- Closes the underside of a drone's flight board and carries the camera housing.
- Datum: centre of the board's underside, z up, front toward -y; "right" means +x.
- Above: motor sockets 3.4 mm high at (±9, 3.3), (±15.1, 14.1) and (±7.3, -18.6); a camera socket 2.9 mm high at (0.3, -10.6); a radio module 2.7 mm high over the right housing hook; a battery socket 5.2 mm high behind y = 17.1, whose pins, 3.35 mm high, reach forward to y = 11.5 within |x| = 3.4.
- Deck: lugs reach down past the board at x = ±27.4, 16 mm long, with barbs to ±28.35 whose tops are at z = -0.4. Hang from these, in openings of the board from |x| = 25 to 55 that narrow from |y| = 11.3 to 6.0.
- Housing: rim at z = -7.4. Webs at x = ±15.2 to ±16.5 carry hooks 9 mm long (outside its web the right one lacks the front 1.5 mm), out to ±18.1, bearing at z = -3.9 left and -4.9 right. They slide 11.4 mm forward and must lock.
- Video board: top at z = -9.6, to be pressed by a foam pad 22 x 7 x 4 mm at y = -6.7, with 4 N.
- Camera lead drops near (0, 0.5).
- Drops of 0.3 m; sunlight.
- 2,000 a year.

Clips, guides and a pad holder in one thin plate call for moulding; ASA suits the sunlight.

The plate is 1.5 mm thick with its top at z = -3.9, which clears the sockets by 0.5 mm and the radio by 1.2 mm. Three stands bear on the board. At each side a clip 20 mm long rises beside the lug, and its lip reaches 0.8 mm inward over the barb with 0.1 mm of room. A window under each lip lets steel form it without a slide.

Two windows and slots take the housing's hooks, past detents on spring fingers. One window is 1.5 mm shorter outside its slot, so the housing fits one way only. On the right a ledge sunk by 1 mm lets the hook lie flush under the radio.

Below, a rim grips the pad and leaves it 2.8 mm, a 30% squeeze. Two ribs end 0.1 mm above the housing's rim; they stiffen the plate and take the blow when the housing hits the floor. A central window passes the lead.

The part in FreeCAD (millimetres):

```python
"""Tray. The origin is the middle of the plate's top face, 3.9 mm below the brief's datum.
FRAME_Z, FRAME_TOP, TRAY_TOP and HOUSING_Z are heights from the floor on which the drone stands."""

import math
import FreeCAD as App
import Part
from FreeCAD import Vector

PLAY = 0.3  # between moulded pieces
DRAFT = 1
SHUT_DRAFT = 3
GUIDE = 0.1  # on each side of what is guided
SEAT = 0.05  # where a sprung catch bears
BARB = 0.8  # what a catch overlaps
LEAD_IN = 0.3
DETENT, DETENT_ON, DETENT_LAND, DETENT_OFF = 0.7, 1.4, 0.2, 0.5  # its height and lengths: 27 degrees on, 55 off
FINGER_W, FINGER_L, FINGER_SLIT = 1.5, 11, 1  # the spring that carries a detent, 2.5 N/mm; a pair lets go at 9 N
FRAME_Z, FRAME_T = 22.4, 1.6
FRAME_TOP = FRAME_Z + FRAME_T
SHELL_T = 1.5
DECK_FLAT = 25.3
LUG_X = 27.4
LATCH_Z = -2
PAD_R = 2
PAD_RIM = 1.1
PAD_GRIP = 0.8
TRAY_GAP = 3.9
TRAY_TOP = FRAME_Z - TRAY_GAP
TRAY_Y, TRAY_END_X, CLIP_L = 16.3, 14.3, 20
CLIP_X, CLIP_TOP, CLIP_T, CLIP_ROOT, CLIP_CHAMFER = 30.3, 5.8, 1.6, 27.3, 1
LIP_L, LIP_OVER = 12, 0.8  # each clip has a lip over a window, and springs on the two straps beside it
STAND_W, STAND_BEVEL, REAR_STAND_X = 10, (2, 1.2), 8
TRAY_WINDOW_X, TRAY_WINDOW_W, TRAY_KEY_Y, TRAY_KEY_L = 16.3, 6.6, -0.5, 9
LEAD_WINDOW = [(6.7, -2.5), (6.7, -1), (4.2, 5)]
VENT_Y, VENT_W, VENT_L = 8.5, 3, 13
TRAY_KEY = 1.5  # one window and its hook are this much shorter, so that the housing goes on one way only
SUNK_T = 1  # the right hook stands under the radio module, so its flange lies flush in the tray, on a sunk ledge; both are this thick
BEARER_T, BEARERS = 1.2, [(-13, 20), (11, 22)]  # y and half length of the two ribs over the housing's rim
CAMERA_PAD_W = 22
CAMERA_PAD_L = 7
CAMERA_PAD_Y = -6.7
CAMERA_RIM_H, PLINTH_H, PLINTH_SLOT = 2.6, 1.4, 1.5  # the rim round that pad, and its floor, which two slots core out
HOUSING_Z, HOUSING_H = 4.5, 10.5
HOUSING_W = 33
HOUSING_WALL = 1.3
SHOULDER_OUT = 1.6


def mirrored(half):
    """The corners of an outline that is symmetric about the x axis."""
    return [(x, -y) for x, y in reversed(half) if y] + list(half)


def outline(corners):
    """The same corners, running anticlockwise."""
    area = sum(a[0] * b[1] - b[0] * a[1] for a, b in zip(corners, corners[1:] + corners[:1]))
    return corners if area > 0 else corners[::-1]


def slope(angle):
    return math.tan(math.radians(angle))


def rectangle(x0, x1, y0, y1):
    """Its corners, running anticlockwise."""
    return [(x0, y0), (x1, y0), (x1, y1), (x0, y1)]


def prism(points, direction):
    return Part.Face(Part.makePolygon(points + points[:1])).extrude(direction)


def upright_prism(corners, z, height):
    return prism([Vector(x, y, z) for x, y in corners], Vector(0, 0, height))


def cross_prism(corners, y, width):
    """A prism along y, centred on y, from corners in x and z."""
    return prism([Vector(x, y - width / 2, z) for x, z in corners], Vector(0, width, 0))


def both_sides(part):
    return [part, part.mirror(Vector(0, 0, 0), Vector(1, 0, 0))]


def drafted(core, out, z, height, angle):
    """A solid whose walls stand out from an anticlockwise core at z, and draw in by the angle over the height.
    Corners are round where the walls lie at a constant distance from a corner of the core."""
    ends = [(z, out), (z + height, out - abs(height) * slope(angle))]
    headings = [math.atan2(b[1] - a[1], b[0] - a[0]) for a, b in zip(core, core[1:] + core[:1])]
    faces, rims, corners = [], ([], []), []
    for (x, y), before, after in zip(core, headings[-1:] + headings[:-1], headings):
        turn = math.pi - (math.pi - (after - before)) % (2 * math.pi)
        middle = before + turn / 2
        if turn * (ends[0][1] + ends[1][1]) > 0:
            first, mid, last = [[Vector(x + d * math.sin(h), y - d * math.cos(h), level) for level, d in ends]
                                for h in (before, middle, after)]
            faces.append(Part.makeLine(first[0], first[1]).revolve(Vector(x, y, 0), Vector(0, 0, 1), math.degrees(turn)))
        else:
            reach = 1 / math.cos(turn / 2)
            first = last = [Vector(x + d * reach * math.sin(middle), y - d * reach * math.cos(middle), level)
                            for level, d in ends]
            mid = None
        corners.append((first, mid, last))
    for (first, mid, last), (following, _, _) in zip(corners, corners[1:] + corners[:1]):
        faces.append(Part.Face(Part.makePolygon([last[0], following[0], following[1], last[1], last[0]])))
        for i in (0, 1):
            if mid and abs(ends[i][1]) > 1e-6:
                rims[i].append(Part.Arc(first[i], mid[i], last[i]).toShape())
            rims[i].append(Part.makeLine(last[i], following[i]))
    for rim_edges in rims:
        faces.append(Part.Face(Part.Wire(rim_edges)))
    return Part.makeSolid(Part.makeShell(faces))


HOOK_STANDS = DETENT_ON + DETENT_LAND + DETENT_OFF * (1 - GUIDE / DETENT) + SEAT
HOUSING_HOOK_Y = TRAY_KEY_Y - HOOK_STANDS - TRAY_KEY_L
HOLE_Z, HOLE_H = -2 * SHELL_T, 3 * SHELL_T


def keyholes(window_x, window_w, key_y, key_l, web_in, web_out, end):
    """Two windows that take a hook each, and the slots that guide the hooks forward to end, past a detent on a spring finger."""
    inner, outer, crest = web_in - GUIDE, web_out + GUIDE, key_y - DETENT_ON
    window = upright_prism(rectangle(window_x - window_w / 2, window_x + window_w / 2, key_y, key_y + key_l + 2 * PLAY), HOLE_Z, HOLE_H)
    guide = upright_prism([(inner, end - GUIDE), (outer, end - GUIDE), (outer, crest), (outer + LEAD_IN, key_y), (inner, key_y),
                           (inner + DETENT, crest), (inner + DETENT, crest - DETENT_LAND), (inner, crest - DETENT_LAND - DETENT_OFF)], HOLE_Z, HOLE_H)
    slit_x, slit_y = inner - FINGER_W - FINGER_SLIT / 2, key_y + FINGER_SLIT / 2
    slit = drafted([(slit_x, slit_y - FINGER_L), (slit_x, slit_y)], FINGER_SLIT / 2, HOLE_Z, HOLE_H, 0)
    return both_sides(window.multiFuse([guide, slit]).removeSplitter())


def clip_windows():
    """The room under the lip of each of the tray's clips."""
    flare = (catch + SHELL_T) * slope(SHUT_DRAFT)
    half = LIP_L / 2 + flare
    return both_sides(drafted(rectangle(lip - LEAD_IN - flare, inner + flare, -half, half), 0, -SHELL_T, catch + SHELL_T, SHUT_DRAFT))


lip, catch, inner = LUG_X + PLAY / 2 + BARB - LIP_OVER, FRAME_TOP + LATCH_Z + GUIDE - TRAY_TOP, CLIP_X - CLIP_T
rise, rim = CLIP_X - CLIP_ROOT, HOUSING_Z + HOUSING_H + GUIDE - TRAY_TOP
knee = CLIP_ROOT - SHELL_T * slope(45 / 2)  # the slope is as thick as the plate
underside = -SHELL_T

tray = drafted(outline(mirrored([(-CLIP_ROOT, CLIP_L / 2), (-DECK_FLAT, CLIP_L / 2), (-TRAY_END_X, TRAY_Y), (TRAY_END_X, TRAY_Y), (DECK_FLAT, CLIP_L / 2), (CLIP_ROOT, CLIP_L / 2)])),
               0, underside, SHELL_T, DRAFT)

# the sunk ledge, and the recess over it
ledge_w, ledge_l = SHOULDER_OUT + PLAY, TRAY_KEY_Y - HOUSING_HOOK_Y + PLAY
ledge_y = TRAY_KEY_Y + TRAY_KEY
ledge = Part.makeBox(ledge_w + SUNK_T, ledge_l + SUNK_T, 2 * SUNK_T, Vector(HOUSING_W / 2, ledge_y - ledge_l - SUNK_T, -2 * SUNK_T))
recess = Part.makeBox(ledge_w, ledge_l, SUNK_T, Vector(HOUSING_W / 2, ledge_y - ledge_l, -SUNK_T))
tray = tray.fuse(ledge).removeSplitter().cut(recess)

right, left = keyholes(TRAY_WINDOW_X, TRAY_WINDOW_W, TRAY_KEY_Y, TRAY_KEY_L, HOUSING_W / 2 - HOUSING_WALL, HOUSING_W / 2, HOUSING_HOOK_Y)
key = Part.makeBox(TRAY_WINDOW_W, TRAY_KEY, HOLE_H, Vector(HOUSING_W / 2 + GUIDE + LEAD_IN, TRAY_KEY_Y, HOLE_Z))  # the key
lead_window = upright_prism(LEAD_WINDOW + [(-x, y) for x, y in reversed(LEAD_WINDOW)], HOLE_Z, HOLE_H)
vent = Part.makeBox(VENT_L, VENT_W, HOLE_H, Vector(-VENT_L / 2, VENT_Y - VENT_W / 2, HOLE_Z))
for hole in (right.cut(key), left, lead_window, vent):
    tray = tray.cut(hole)

# clips
head = CLIP_TOP - CLIP_CHAMFER
back, face = CLIP_X - (head - rise + SHELL_T) * slope(DRAFT), inner + (CLIP_TOP - inner + knee) * slope(DRAFT)
clip = cross_prism([(CLIP_ROOT, -SHELL_T), (CLIP_X, rise - SHELL_T), (back, head), (CLIP_X - CLIP_CHAMFER * 2 / 3, CLIP_TOP), (face, CLIP_TOP), (inner, inner - knee), (knee, 0), (knee, -SHELL_T)], 0, CLIP_L)
clip_lip = cross_prism([(lip, catch), (inner + LEAD_IN, catch), (inner + LEAD_IN, CLIP_TOP), (face, CLIP_TOP), (lip, catch + 2 * LEAD_IN)], 0, LIP_L)
clip_room = drafted(rectangle(-2 * CLIP_X, 2 * CLIP_X, -CLIP_L / 2, CLIP_L / 2), 0, underside, SHELL_T + CLIP_TOP, DRAFT)
clip = clip.fuse(clip_lip).removeSplitter().common(clip_room)
tray = tray.multiFuse(both_sides(clip)).removeSplitter()
for window in clip_windows():
    tray = tray.cut(window)

# stands, which bear on the frame
half, (along, deep) = STAND_W / 2, STAND_BEVEL
front = outline(mirrored([(TRAY_Y - SHELL_T, half), (TRAY_Y - deep, half), (TRAY_Y, half - along)]))
stands = [[(y, -x) for x, y in front]]  # bevelled between two motor sockets
for side in (1, -1):  # either side of the battery socket's pins
    x = side * REAR_STAND_X
    stands.append(rectangle(x - half / 2, x + half / 2, TRAY_Y - SHELL_T, TRAY_Y))
additions = [drafted(stand, 0, underside, SHELL_T + TRAY_GAP, DRAFT) for stand in stands]

for y, half in BEARERS:  # they stiffen the plate past the keyholes, and take a blow from the housing's rim
    flat = HOUSING_W / 2 + PLAY
    additions.append(cross_prism([(-half, -SHELL_T), (-flat, rim), (flat, rim), (half, -SHELL_T)], y, BEARER_T))

# the rim that grips the pad
pad_x, pad_y = (CAMERA_PAD_W - PAD_GRIP) / 2 - PAD_R, (CAMERA_PAD_L - PAD_GRIP) / 2 - PAD_R
pad = rectangle(-pad_x, pad_x, CAMERA_PAD_Y - pad_y, CAMERA_PAD_Y + pad_y)
pocket = drafted(pad, PAD_R + PAD_RIM, underside, -CAMERA_RIM_H, DRAFT)
pocket = pocket.cut(drafted(pad, PAD_R + PLINTH_H * slope(DRAFT), underside - PLINTH_H, -CAMERA_RIM_H, -DRAFT))
slot_x = (CAMERA_PAD_W - 2 * PAD_RIM - PLINTH_SLOT) / 2
for side in (1, -1):
    slot_y = CAMERA_PAD_Y + side * (PLINTH_SLOT + PAD_RIM) / 2
    pocket = pocket.cut(drafted([(-slot_x, slot_y), (slot_x, slot_y)], PLINTH_SLOT / 2, underside, -CAMERA_RIM_H, -DRAFT))
additions.append(pocket)

result = tray.multiFuse(additions).removeSplitter()
Part.show(result)
```
